- Holds an ultrasonic transducer in the bow of a pool robot and keeps its vibration out of the plastic hull.
- Transducer: a cylinder 16 mm across and 11 mm long, 4 g, working at 40 kHz. Its front face must look out freely.
- Hull pocket: round, 18.6 mm across at its front shoulder and opening to about 18.9 mm at the rear, 12 mm deep. The shoulder has a 16.8 mm hole for the sound.
- The transducer must touch the hull nowhere, at the side or at the face.
- Both are pushed in from behind by hand and must stay there without fasteners.
- Splash, sun-warmed air, chlorine.
- 80,000 a year.

Isolation asks for something soft between two round parts, and holding without fasteners asks for a squeeze. Silicone, moulded as a rubber, stays soft in heat and chlorine.

The sleeve is 19 mm outside, 0.4 mm over the pocket at its shoulder. Its bore is 15.7 mm, 0.3 mm under the transducer. Both fits grip, and they add up: at the shoulder the 1.65 mm wall is squeezed into a gap of 1.3 mm, by about a fifth. Dry silicone would drag too hard at that, so sleeve and transducer are wetted with water, and a hand can then push them home.

At the front a lip 1 mm thick turns inward to a 14.1 mm opening. The transducer's face rests on it, and it covers only the outer 1 mm of the face. The shoulder backs the sleeve's wall but not the lip under the face: its 16.8 mm hole clears the transducer by 0.4 mm all round, so the face can't touch the plastic. A hard push could force the transducer forward through the lip, so it is pushed only until its back is flush with the pocket's rear end. Lip and transducer together make 12 mm, so the sleeve is 12 mm long and fills the pocket. Small radii on the outer edges help it in.

The part in CadQuery (millimetres):

```python
"""Sensor sleeve."""

import cadquery as cq

SENSOR_D, SENSOR_L, SLEEVE_D, SLEEVE_LIP = 16, 11, 19, 1
SLEEVE_L = SENSOR_L + SLEEVE_LIP

bore, r = SENSOR_D / 2 - 0.15, SLEEVE_D / 2

sleeve = (
    cq.Workplane("XY")
    .circle(r)
    .extrude(SLEEVE_L)
    .faces("<Z").edges().fillet(0.3)
    .faces(">Z").edges().fillet(0.5)
    .faces(">Z").workplane()
    .cboreHole(2 * (bore - 0.8), 2 * bore, SENSOR_L)
)

result = sleeve
```
